One of two cheeks that close an arm's socket at the hub of a racing quadcopter. It ties the upper and lower hub plates together and steadies the arm against twist and side blows.

- Datum: the M4 cross bolt through the arm's axis. The bolt clamps this part to the arm with about 2,500 N.
- The arm is a tube 20 mm square, up to 20.1 as delivered. Its side bears on the part's inner face.
- The hub plates lie on the arm's top and bottom. They are 3 mm thick, up to 3.1 as delivered.
- Each hub plate has two tabs, 6 mm wide and 3 mm long, 12 mm to either side of the bolt. The part must key onto all four.
- It is pushed on sideways by hand.
- Outdoors, with vibration and crashes.
- 2,400 a year, without dies.

Everything this part does happens in one plane, so it is a flat plate, routed from 3 mm phenolic laminate. At 3 mm it ends flush with the tabs. It is symmetrical both ways and fits either side of any arm.

Four slots take the tabs. They are 6.15 mm long, so the play along the arm is only 0.15 mm. Across, they are 3.3 mm wide, with the extra play on the outer side. The two rows span 26.45 mm, which still accepts the thickest stack: 20.1 + 2 × 3.1 = 26.3 mm. Relieved corners let a square tab seat in a slot cut by a round tool.

The plate is 41 mm long and 31 high. That height leaves about 2 mm of laminate beyond the relieved slots. Notches in the ends and edges take out material between the slots. The bolt hole is 4.2 mm.

The model, in FreeCAD:

```python
"""Hub side plate."""

import math

import FreeCAD as App
import Part
from FreeCAD import Vector

PLATE = 3
TUBE = 20
M4_HOLE = 4.2
TAB = 6
SLOT_PLAY = 0.15
STOCK_PLAY = 0.15  # more on the outer side of a side plate's slots, for thick sheet on thick tube
SLOT_ROW = (TUBE + PLATE + STOCK_PLAY) / 2
RELIEF, RELIEF_IN = 0.8, 0.5
SIDE_HEIGHT = 31
ROOT_TAB_PITCH = 24
CHEEK_LENGTH, CHEEK_CORNER = 41, 3
CHEEK_END_NOTCH = (11, 4.3, 5.2)  # root from the middle, half width at root and mouth
CHEEK_EDGE_NOTCH = (10.7, 2.8, 6)


def outline(arcs):
    """A face bounded by arcs (start, middle, end) and the straight lines between them."""
    edges = []
    for arc, following in zip(arcs, arcs[1:] + arcs[:1]):
        edges.append(Part.Arc(*arc).toShape())
        edges.append(Part.LineSegment(arc[2], following[0]).toShape())
    return Part.Face(Part.Wire(edges))


def contour(corners):
    """A face through corners (x, y, radius)."""
    points = [Vector(x, y, 0) for x, y, radius in corners]
    arcs = []
    for i, (x, y, radius) in enumerate(corners):
        corner = points[i]
        back = (points[i - 1] - corner).normalize()
        ahead = (points[(i + 1) % len(points)] - corner).normalize()
        half_angle = back.getAngle(ahead) / 2
        reach = radius / math.tan(half_angle)
        inward = (back + ahead).normalize()
        middle = corner + inward * (radius / math.sin(half_angle) - radius)
        arcs.append((corner + back * reach, middle, corner + ahead * reach))
    return outline(arcs)


def about_x(half):
    return half + [(x, -y, r) for x, y, r in reversed(half) if y]


def about_y(half):
    return half + [(-x, y, r) for x, y, r in reversed(half) if x]


def keyed_slot(length, extra=0):
    """The slot for a tab, with relieved corners."""
    length, width = length + SLOT_PLAY, PLATE + SLOT_PLAY + extra
    x, y = length / 2 - RELIEF_IN, width / 2 - RELIEF_IN
    reach = math.sqrt(RELIEF**2 - RELIEF_IN**2)
    diagonal = RELIEF / math.sqrt(2)
    arcs = []
    for sx, sy in ((1, 1), (-1, 1), (-1, -1), (1, -1)):
        on_end = Vector(sx * length / 2, sy * (y - reach), 0)
        middle = Vector(sx * (x + diagonal), sy * (y + diagonal), 0)
        on_side = Vector(sx * (x - reach), sy * width / 2, 0)
        arcs.append((on_end, middle, on_side) if sx == sy else (on_side, middle, on_end))
    return outline(arcs)


end, edge = CHEEK_LENGTH / 2, SIDE_HEIGHT / 2
(end_root, end_narrow, end_wide), (edge_root, edge_narrow, edge_wide) = CHEEK_END_NOTCH, CHEEK_EDGE_NOTCH
quarter = [(edge_narrow, edge_root, 3), (edge_wide, edge, 1), (end, edge, CHEEK_CORNER), (end, end_wide, 2), (end_root, end_narrow, 4)]
plate = contour(about_y(about_x(quarter))).extrude(Vector(0, 0, PLATE))
plate = plate.cut(Part.makeCylinder(M4_HOLE / 2, PLATE))
slot = keyed_slot(TAB, STOCK_PLAY).extrude(Vector(0, 0, PLATE))
for x in (-ROOT_TAB_PITCH / 2, ROOT_TAB_PITCH / 2):
    for y in (-SLOT_ROW, SLOT_ROW):
        plate = plate.cut(slot.translated(Vector(x, y, 0)))

result = plate
Part.show(result)
```
